A hand-set arm rides up and down two posts of anodised aluminium profile, on a steel bar that lies in a slot of each. A shoe on each end of a bar must guide it, so that steel never touches the post.

- Slot, with depths from the post's face: mouth 8.2 mm wide, lips 4.5 mm thick, then a cavity 20 mm wide down to 7 mm, which narrows at 45° to a floor 9.5 mm wide at 12.25 mm.
- The bar's end is flat, with an M4 thread on its centreline, 5 mm below the face. The screw's head is 7.6 mm across and must pass along the slot.
- Load: up to 100 N, outward against the lips or inward against the floor, and less sideways.
- Travel 200 mm, by hand, several times an hour, without grease or rattle.
- Nothing may stand out of the slot.
- 120 a year.

Dry sliding on anodised aluminium at low speed suits acetal. The section is milled from bar, from above and below, since 120 a year does not pay for a mould.

The shoe touches three places. Its 8.0 mm neck runs between the lips, its wings run under them, and an 8 mm wide keel runs on the floor. Play is 0.1 mm at each face, little enough not to rattle.

The wings are 15 mm wide and stop 9 mm deep, where the sloping walls come in. The keel alone goes down to 12.15 mm.

At 12 mm long, the keel has 96 mm² and the wings bear on about 80 mm² under the lips. At 100 N that is at most 1.3 MPa, which acetal carries easily.

A 4.1 mm hole, 5 mm below the face, takes the screw lengthwise.

The neck's top lies 0.2 mm below the post's face. An outward load takes up the 0.1 mm of play under the lips, and a flush neck would then stand 0.1 mm out of the slot, which the brief forbids. This one stays 0.1 mm inside.

CAD program (build123d, mm):

```python
"""Slider shoe. Runs between the slot's lips, under them and on its floor."""

from collections import namedtuple
from build123d import *

X = Vector(1, 0, 0)
Z = Vector(0, 0, 1)
BASE = (Align.CENTER, Align.CENTER, Align.MIN)
SLOT = 8.2
LIP = 4.5
SLOT_DEPTH = 12.25
SLIDER_W = 15
SLIDER_FOOT = -9
SHOE_L, SHOE_PLAY, SHOE_SCREW = 12, 0.1, -5
Bore = namedtuple("Bore", "at along d depth kind pitch")


def plain(at, along, d, depth):
    return Bore(Vector(at), Vector(along), d, depth, "plain", 0)


def tap_drill(d, pitch):
    return round(d - pitch + 0.01, 1)


def seat(at, out=Z, x=None):
    """The place at a point whose z looks along out."""
    return Plane(Vector(at), x_dir=x, z_dir=out).location


def drill(holes):
    for hole in holes:
        with Locations(seat(hole.at, hole.along)):
            Cylinder(hole.d / 2, hole.depth, align=BASE, mode=Mode.SUBTRACT)
            if hole.kind == "blind":
                Cylinder(tap_drill(hole.d, hole.pitch) / 2, hole.depth + 2 * hole.pitch, align=BASE, mode=Mode.SUBTRACT)


def outline(corners, plane=Plane.XY):
    """A sketch through corners (u, v) or (u, v, radius)."""
    with BuildSketch(plane) as sketch:
        Polygon(*[c[:2] for c in corners], align=None)
        for u, v, radius in (c for c in corners if len(c) == 3):
            fillet(sketch.vertices().sort_by_distance((u, v, 0))[0], radius)
    return sketch.sketch


def slot_section(half):
    return outline(half + [(-u, v) for u, v in reversed(half)], Plane.YZ)


SHOE_W, SHOE_SHOULDER, SHOE_KEEL = SLOT - 2 * SHOE_PLAY, -LIP - SHOE_PLAY, SHOE_PLAY - SLOT_DEPTH
SHOE_TOP = -2 * SHOE_PLAY  # stays in the slot when an outward load takes up the play under the lips
SHOE_HOLE = plain((-SHOE_L / 2, 0, SHOE_SCREW), X, 4.1, SHOE_L)

neck, wing = SHOE_W / 2, SLIDER_W / 2
with BuildPart() as part:
    extrude(slot_section([(neck, SHOE_TOP), (neck, SHOE_SHOULDER), (wing, SHOE_SHOULDER), (wing, SLIDER_FOOT), (neck, SLIDER_FOOT), (neck, SHOE_KEEL)]), SHOE_L / 2, both=True)
    drill([SHOE_HOLE])

result = part.part
```
